Inside the barrel of a prosthetic hip joint a coil spring, 20 mm across, pushes upward, and this part closes the barrel below it. The datum is a shoulder in the barrel: above it is an M26 × 1.5 thread, 10 mm deep; below it a 30.1 mm bore. From 4 mm below the shoulder that bore holds a tube of 25.2 mm inner diameter, closed 35 mm below the shoulder. The spring stands on the 20 mm collar of an M8 rod. The collar's underside lies 13 mm below the shoulder and must move from 3 mm lower to 2 mm higher to set the preload. The rod ends 30 mm below the shoulder and carries a 4 mm locknut. The spring pushes with up to 430 N. 100 are needed a year.

The spring needs more length than the barrel has, so this part is a cup that hangs down into the tube below. It is turned from 6061 aluminium, since the load is small: 430 N on the thinnest ring, 24 mm outside and 22 inside, is 6 MPa.

A 29.4 mm flange seats on the shoulder and fixes the height, with the M26 thread above it. Below, the body is 24.8 mm across and slides into the tube with 0.2 mm all round. The 22 mm bore clears spring and collar by 1 mm a side, and ends 17 mm below the shoulder, so the collar can go its full 3 mm lower.

The floor is 7 mm thick and tapped M8, so turning the rod sets the preload, and the locknut jams against the floor from below. Two 3 mm holes there take a pin spanner.

The part in CadQuery (millimetres):

```python
"""Spring housing."""

from math import radians, tan
import cadquery as cq

TUBE_D = 30
EDGE = 0.5  # lead-in of bores and shafts
SPRING_BORE = 22
PLUG_THREAD = 26
PLUG_CORE = 24.5
ROD_D = 8
HOUSING_D, HOUSING_THREAD, HOUSING_FLANGE, HOUSING_LENGTH, HOUSING_FLOOR = 24.8, 9, 2, 24, 7
PIN_HOLE_D, PIN_HOLE_DEPTH, PIN_HOLE_SPAN = 3, 4, 19  # for a pin spanner


def drill(d, depth):
    """A drilled hole along +z from the origin, with a drill's point."""
    tip = d / 2 / tan(radians(59))
    return (
        cq.Workplane("XZ")
        .polyline([(0, 0), (d / 2, 0), (d / 2, depth), (0, depth + tip)])
        .close()
        .revolve(360, (0, 0), (0, 1))
    )


HOUSING_OUTSIDE = [
    (HOUSING_D / 2 - EDGE, -HOUSING_LENGTH),
    (HOUSING_D / 2, EDGE - HOUSING_LENGTH),
    (HOUSING_D / 2, -HOUSING_FLANGE),
    (TUBE_D / 2 - 0.3, -HOUSING_FLANGE),
    (TUBE_D / 2 - 0.3, 0),
    (PLUG_CORE / 2 - 0.25, 0),
    (PLUG_CORE / 2 - 0.25, 2.65),
    (PLUG_THREAD / 2, 2.65),
    (PLUG_THREAD / 2, HOUSING_THREAD - 1),
    (PLUG_THREAD / 2 - 1, HOUSING_THREAD),
]

part = (
    cq.Workplane("XZ")
    .polyline([(0, -HOUSING_LENGTH), *HOUSING_OUTSIDE, (0, HOUSING_THREAD)])
    .close()
    .revolve(360, (0, 0), (0, 1))
    .faces(">Z")
    .workplane(origin=(0, 0, HOUSING_THREAD))
    .cboreHole(ROD_D, SPRING_BORE, HOUSING_THREAD + HOUSING_LENGTH - HOUSING_FLOOR)
)

pin_hole = drill(PIN_HOLE_D, PIN_HOLE_DEPTH)
for way in (-1, 1):
    part = part.cut(pin_hole.translate((way * PIN_HOLE_SPAN / 2, 0, -HOUSING_LENGTH)))

result = part
```
